- Joins the fixed end of a stem's bellows to the tube around it, and holds the stem's guide bush. It is part of the wall between air and ultra-high vacuum.
- Datum: the outer end of the tube, which is stainless, 24 mm inside and 25.9 mm outside.
- Bellows: thin stainless diaphragms, 23 mm outside and 15 mm inside. They end 2.2 mm inside the tube. Air is within the bellows, vacuum between bellows and tube.
- Guide bush: bronze, with a knurled shank 18.05 mm across and 4.2 mm long. Its shoulder sits 2.3 mm outside the tube's end. It passes on up to 2 N m of torque from the stem.
- A housing with a 27 mm bore surrounds the joint.
- Helium leak under 5e-9 mbar l/s, and no pockets that hold gas on the vacuum side.
- Quantity: 500 a year.

Both vacuum joints are welds, so the collar is 304, turned with an edge prepared for each weld.

- **Bellows end:** a lip 23 mm across and only 0.4 mm thick meets the last diaphragm. Behind it the collar is necked to 21 mm for 1.1 mm. The lip therefore stands 1 mm free and melts with the thin diaphragm, where a solid edge would draw the heat away.
- **Tube end:** a 23.95 mm spigot centres the collar in the tube. It is 0.7 mm long, so it melts into the weld and leaves no narrow gap to hold gas. Above it, a 25.9 mm rim matches the tube's outside and stays inside the 27 mm housing.
- **Bore:** 18 mm, a press fit for the bush's knurled shank, which carries the torque. This fit lies wholly on the air side and need not seal. The collar is 4.5 mm long, so the 4.2 mm shank stays inside it.

CAD program (FreeCAD, mm):

```python
"""Bellows collar. The datum, the tube's outer end, is at z = 25.7 (TUBE_TOP); +z points out of the tube."""

import FreeCAD as App
import Part
from FreeCAD import Vector

BREAK = 0.3
PLAY = 0.05
BRAZE_GAP = 0.1
DISC_T = 1.5
BELLOWS_D = 23
BELLOWS_Z = -6.5
BELLOWS_L = 30
LIP_D, LIP_T = 21, 0.4  # the neck behind the weld lip, and the lip's thickness
TUBE_D = 26
TUBE_BORE = 24
TUBE_TOP = 25.7
BUSH_D = 18
BUSH_L = 4.2
COLLAR_Z = BELLOWS_Z + BELLOWS_L
COLLAR_TOP = COLLAR_Z + BUSH_L + BREAK


def section(*steps):
    """A turned half section from (diameter, height)."""
    return [Vector(d / 2, 0, z) for d, z in steps]


COLLAR_SECTION = section(
    (BUSH_D, COLLAR_Z),
    (BELLOWS_D, COLLAR_Z),
    (BELLOWS_D, COLLAR_Z + LIP_T),
    (LIP_D, COLLAR_Z + LIP_T),
    (LIP_D, COLLAR_Z + DISC_T),
    (TUBE_BORE - PLAY - 2 * 0.2, COLLAR_Z + DISC_T),  # so short a spigot melts into the weld
    (TUBE_BORE - PLAY, COLLAR_Z + DISC_T + 0.2),
    (TUBE_BORE - PLAY, TUBE_TOP),
    (TUBE_D - BRAZE_GAP, TUBE_TOP),
    (TUBE_D - BRAZE_GAP, COLLAR_TOP),
    (BUSH_D + 2 * BREAK, COLLAR_TOP),
    (BUSH_D, COLLAR_TOP - BREAK),
)

half_section = Part.Face(Part.makePolygon(COLLAR_SECTION + COLLAR_SECTION[:1]))
piece = half_section.revolve(Vector(0, 0, 0), Vector(0, 0, 1), 360)

result = piece
Part.show(result)
```
